- The hand of a robot's wrist. It swings ±125° about the bend axis (y) and carries the tool's reducer on the tool axis (x). Datum: where they cross, in mm.
- Reducer: seat at x 125, flange Ø120, pilot Ø96 x 8, twelve M5 on Ø108.
- Drive side: a flat joint at y −75 to a driven arm, which reaches x 110 and must be able to carry all of the load.
- Far side: a steadying bearing, 60 x 78 x 10, at y 57 to 67, and a seal, 70 x 85 x 8, at y 47 to 55.
- A cross shaft parallel to y at x 87.5: two bearings, 47 outside x 9, from y 33 and y 55. Three Ø46 gears lie in a row from x 0 to 87.5, at y 79 to 95. The middle one runs on a post at x 43.75, with a Ø10 spigot and two M5 at z ±29, and a 6 mm cover on seven M5 shuts them in.
- Two Ø43 mitre gears join the cross shaft to the reducer's input. Their axes meet at x 87.5, y 0, and their backs, each on a 0.5 shim, lie 32.5 from there.
- Swing clear of a reducer Ø166 from y −72 to −52, and of a body Ø170 from there to y −30 and Ø112 from there to y 45. Its Ø60 trunnion goes on to y 70. Behind, its neck widens from Ø82 at x −115 to Ø130 at x −141.
- 70 kg, 340 from the bend axis; 800 N m at peak. IP67. 400 a year.

This is a fork with a gearbox in one arm, so I sand cast it from a split pattern, in A356 treated to T6, without a core. It is then milled from four sides, the gears' room out of the solid.

The bridge between the arms starts at x 88, which is 3 mm outside the Ø170 body. On the drive side two horns reach back round that body. They spread the driven arm's six M10 screws and two dowels over more length.

The far arm is 104 high and 55 thick. From outside, a room 29 deep takes the gears. From inside, one line of bores takes the seal and the bearing, whose outer ring stops on a shoulder at y 67.

Both cross-shaft bearings share one Ø47 bore behind a circlip, so they line up. A Ø56 barrel encloses the inner one and passes the Ø112 head with 3.5 to spare. The front is an octagon 140 across flats, round the reducer's Ø120 flange. At 125° its back edge, at x 108, passes the neck by only 2.5. Both are left as cast there, so that gap must be gauged on the first castings.

The model, in FreeCAD:

```python
"""Tilt housing."""

import math
import FreeCAD as App
import Part
from FreeCAD import Vector

MID = (0, 0)
STOCK = 3  # on cast faces that are machined
LEAD = 0.5  # lead-in chamfers
TIGHT = 0.01  # half of what the far bearing's outer ring is tight by in its bore
DRIVEN = 0.02  # of a dowel or key in the piece that keeps it
CIRCLIP = (49.5, 1.85)  # the groove and its width, of DIN 472 47 x 1.75
DOWEL = (8, 20)
NOTCH_W = 6  # with the bend or the tool axis at zero, a gauge lies in two such notches across the joint
METRIC = {5: (0.8, 4.2), 6: (1, 5), 10: (1.5, 8.5)}  # pitch and core


def point(axis, spot, level):
    """The point at a level of an axis; spot gives its other two coordinates in the order x, y, z."""
    u, v = spot
    return Vector(*{"x": (level, u, v), "y": (u, level, v), "z": (u, v, level)}[axis])


def facing(way, level, spot=MID):
    """The origin and normal of a plane that faces a way such as "-y"."""
    return point(way[1], spot, level), point(way[1], MID, int(way[0] + "1"))


def polar(radius, degrees, centre=MID):
    return centre[0] + radius * math.cos(math.radians(degrees)), centre[1] + radius * math.sin(math.radians(degrees))


def circle_of(count, diameter):
    return [polar(diameter / 2, 180 / count + 360 * k / count) for k in range(count)]


def mirrored(half):
    """A closed outline from its half on the positive side of the second coordinate."""
    return half + [(u, -v) for u, v in reversed(half)]


J6_PILOT = (96, 8)
J6_MODULE = 1.25
J6_TEETH = 35
J6_CENTRES = 2 * J6_MODULE * J6_TEETH
CROSS_BEARING = (30, 47, 9)
YOKE_BEARING = (60, 78, 10)
HEAD_Y = 45
MITRE_TIP = 14
MITRE_BACK = 33
CROSS_Y = 55
MITRE_PASS, MITRE_ROOM = 44, (46, 96)  # the way of a cross shaft's gear; the last gear's room: diameter and floor
J6_SEAT = 125
YOKE_Y, YOKE_H, YOKE_ROOM_Y, YOKE_ROOM = (47, 102), 104, 73, (-34, 114, -36, 36, 26)
YOKE_SEAL = (70, 85, 8)
TRACK_L = 11
YOKE_FLOAT, YOKE_WAY_D, YOKE_FACE_D = 1, 63, 116  # of the bearing on the trunnion; round the trunnion's end; faced to clear the head
YOKE_BEARING_Y = HEAD_Y + TRACK_L + YOKE_FLOAT
YOKE_SHOULDER_Y, YOKE_RELIEF = YOKE_BEARING_Y + YOKE_BEARING[2], (72, 1)  # stops the outer ring, and clears the inner one
BULLET_D = 56  # round the cross shaft
OCTAGON, OCTAGON_X, BRIDGE_X = 140, 108, 88
OCTAGON_R = 6
HORN, HORN_Y = [(OCTAGON_X, 62), (82, 61), (76, 52), (76, 44), (BRIDGE_X, 22)], -44  # spreads the bend arm's screws
BEND_ARM_Y = -75
BEND_ARM_SCREWS = [facing("-y", BEND_ARM_Y, spot) for spot in mirrored([(99, 10), (99, 30), (87, 51)])]
BEND_DOWELS = [facing("-y", BEND_ARM_Y, spot) for spot in mirrored([(102, 47)])]
GASKET_GAP = 0.8
YOKE_COVER_T = 6
YOKE_COVER_SCREWS = [facing("+y", YOKE_Y[1], spot) for spot in [(-43, 0), *mirrored([(0, 43), (60, 43), (115, 30)])]]
POST_FOOT_T = 5
POST_SPIGOT = (10, 4)
IDLER_AT = (J6_CENTRES / 2, 0)
POST = facing("+y", YOKE_ROOM_Y, IDLER_AT)
POST_SCREWS = [facing("+y", YOKE_ROOM_Y, (IDLER_AT[0], z)) for z in (-29, 29)]
YOKE_NOTCH = ((0, YOKE_Y[0] - 7), (0, YOKE_Y[0] + 8), -49)
NOSE_NOTCH = ((117, 0), (132, 0), -66)
TILT_PORT = (facing("-z", -46, (100, 0)), 26)
YOKE_PORTS = [(facing("-z", 2 - YOKE_H / 2, (x, 86)), 16) for x in (14, J6_CENTRES)]
PORT_THREAD_L = 8
PORT_SEAT_D = 14


def outline(axis, corners, level=0):
    """A polygon across an axis."""
    points = [point(axis, corner, level) for corner in corners]
    return Part.Face(Part.makePolygon(points + points[:1]))


def drafted(start, end, low, parting, high, angle):
    """Corners (along a pull, across it) of a band that runs from start to end at the parting, and narrows from there both ways."""
    leans = [(level, abs(level - parting) * math.tan(math.radians(angle))) for level in (low, parting, high)]
    return [(level, start + lean) for level, lean in leans] + [(level, end - lean) for level, lean in leans[::-1]]


def drum(axis, centre, diameter, start, end):
    """A cylinder along an axis from one level to another."""
    return Part.makeCylinder(diameter / 2, abs(end - start), point(axis, centre, min(start, end)), point(axis, MID, 1))


def seat(place, diameter, depth, lead=LEAD):
    """A bore down from a plane, with its lead-in."""
    origin, normal = place
    r, down = diameter / 2, normal * -1
    mouth = Part.makeCone(r + lead, r, lead, origin, down)
    return mouth.fuse(Part.makeCylinder(r, depth - lead, origin + down * lead, down))


def holes(places, diameter, depth):
    return [Part.makeCylinder(diameter / 2, depth, origin, normal * -1) for origin, normal in places]


def tapped_holes(places, size, length, grip):
    """Holes for screws of a size and length; grip: what they clamp."""
    pitch, core = METRIC[size]
    thread_depth = math.ceil(length - grip + 1.5 * pitch)
    drill_depth = math.ceil(thread_depth + 2 * pitch)
    return holes(places, size, thread_depth) + holes(places, core, drill_depth)


def dowel_holes(mouths, dowel, driven=0):
    """Each takes half of a dowel; driven: how much it is smaller, in the piece that keeps the dowel."""
    return holes(mouths, dowel[0] - driven, dowel[1] / 2 + 1)


def notch(start, end, floor, mouth):
    """A round-ended zeroing notch between two points of the plan, from its floor along z."""
    a, b = point("z", start, mouth), point("z", end, mouth)
    along = (b - a).normalize() * (NOTCH_W / 2)
    across = Vector(-along.y, along.x, 0)
    flat = Part.Wire([
        Part.LineSegment(a + across, b + across).toShape(),
        Part.Arc(b + across, b + along, b - across).toShape(),
        Part.LineSegment(b - across, a - across).toShape(),
        Part.Arc(a - across, a - along, a + across).toShape(),
    ])
    return Part.Face(flat).extrude(Vector(0, 0, floor - mouth))


def grease_port(place, length):
    spot_face = Part.makeCylinder(PORT_SEAT_D / 2, 12, *place)
    return [spot_face] + holes([place], 6, PORT_THREAD_L) + holes([place], METRIC[6][1], length)


def cross_shaft_bore(spot, mouth, floor):
    """Seats the two bearings of a cross shaft behind a circlip, and lets its gear pass."""
    groove = CROSS_Y + CROSS_BEARING[2]
    return [seat(facing("+y", mouth, spot), CROSS_BEARING[1], mouth - MITRE_BACK),
            drum("y", spot, MITRE_PASS, mouth, floor),
            drum("y", spot, CIRCLIP[0], groove, groove + CIRCLIP[1])]


def yoke_room():
    x0, x1, z0, z1, radius = YOKE_ROOM
    depth = YOKE_Y[1] - YOKE_ROOM_Y
    room = Part.makeBox(x1 - x0, depth, z1 - z0, Vector(x0, YOKE_ROOM_Y, z0))
    return room.makeFillet(radius, [e for e in room.Edges if abs(e.Length - depth) < 1e-6])


def bullet(x, diameter, end):
    """A circle that runs on along x to an end, widening by a degree a side."""
    tangent = polar(diameter / 2, 91, (x, 0))
    corners = mirrored([tangent, (end, tangent[1] + (end - tangent[0]) * math.tan(math.radians(1)))])
    points = [point("y", corner, 0) for corner in corners]
    nose = Part.Arc(points[-1], Vector(x - diameter / 2, 0, 0), points[0]).toShape()
    return Part.Face(Part.Wire(Part.makePolygon(points).Edges + [nose]))


def octagon(x, inset):
    """The octagon's outline at a level of x, with round corners."""
    radius = OCTAGON_R - inset
    arcs = []
    for k in range(8):
        angle = 22.5 + 45 * k
        centre = polar((OCTAGON / 2 - OCTAGON_R) / math.cos(math.pi / 8), angle)
        arcs.append([point("x", polar(radius, angle + turn, centre), x) for turn in (-22.5, 0, 22.5)])
    edges = []
    for k, arc in enumerate(arcs):
        edges.append(Part.Arc(*arc).toShape())
        edges.append(Part.LineSegment(arc[2], arcs[(k + 1) % 8][0]).toShape())
    return Part.Wire(edges)


def cast_tilt_housing():
    """Parted at the back of the octagon, and drawn along x."""
    front, joint, (inner, outer) = J6_SEAT - 1, BEND_ARM_Y - STOCK, YOKE_Y
    end_x = J6_SEAT + STOCK
    head = Part.makeLoft([octagon(OCTAGON_X, 0),
                          octagon(end_x, (end_x - OCTAGON_X) * math.tan(math.radians(1)))], True, True)
    pieces = []
    for side, start, end in (
            (outline("y", mirrored([(front, 50), (OCTAGON_X, 57), (BRIDGE_X, 44)])), joint, inner),
            (outline("y", mirrored([(front, 50), *HORN])), joint, HORN_Y),
            (bullet(J6_CENTRES, BULLET_D, BRIDGE_X + 2), -25, inner),
            (bullet(0, YOKE_H, OCTAGON_X), inner - 5, outer + 5),
            (outline("y", mirrored([(front, YOKE_H / 2), (OCTAGON_X, YOKE_H / 2 + 1.5)])), inner - 5, outer + 5)):
        piece = side.translated(Vector(0, start - 1, 0)).extrude(Vector(0, end - start + 2, 0))
        band = outline("z", drafted(start, end, -YOKE_H, OCTAGON_X, front + 1, 1), -OCTAGON)
        pieces.append(piece.common(band.extrude(Vector(0, 0, 2 * OCTAGON))))
    return head.multiFuse(pieces).removeSplitter()


inner, outer = YOKE_Y
tilt = cast_tilt_housing().common(Part.makeBox(
    J6_SEAT + OCTAGON, outer - BEND_ARM_Y, 2 * OCTAGON, Vector(-OCTAGON, BEND_ARM_Y, -OCTAGON)))

cuts = [
    yoke_room(),
    drum("y", MID, YOKE_FACE_D, inner - 2 * STOCK, inner),
    seat(facing("-y", inner), YOKE_SEAL[1], YOKE_SEAL[2]),
    seat(facing("-y", inner + YOKE_SEAL[2]), YOKE_BEARING[1] - 2 * TIGHT, YOKE_SHOULDER_Y - inner - YOKE_SEAL[2]),
    drum("y", MID, YOKE_RELIEF[0], inner, YOKE_SHOULDER_Y + YOKE_RELIEF[1]),
    drum("y", MID, YOKE_WAY_D, inner, outer),
]
cuts += cross_shaft_bore((J6_CENTRES, 0), YOKE_ROOM_Y, MITRE_TIP - 4)
cuts.append(seat(POST, *POST_SPIGOT))
cuts.append(seat(facing("+x", J6_SEAT), J6_PILOT[0], J6_PILOT[1] + 1))
cuts.append(drum("x", MID, *MITRE_ROOM, J6_SEAT))
cuts += tapped_holes([facing("+x", J6_SEAT, spot) for spot in circle_of(12, 108)], 5, 35, 25)
cuts += tapped_holes(BEND_ARM_SCREWS, 10, 30, 11)
cuts += tapped_holes(YOKE_COVER_SCREWS, 5, 16, GASKET_GAP + YOKE_COVER_T)
cuts += tapped_holes(POST_SCREWS, 5, 16, POST_FOOT_T)
cuts += dowel_holes(BEND_DOWELS, DOWEL, DRIVEN)
for place in (YOKE_NOTCH, NOSE_NOTCH):
    cuts.append(notch(*place, -OCTAGON))
for port in (TILT_PORT, *YOKE_PORTS):
    cuts += grease_port(*port)

for tool in cuts:
    tilt = tilt.cut(tool)

result = tilt.removeSplitter()
Part.show(result)
```
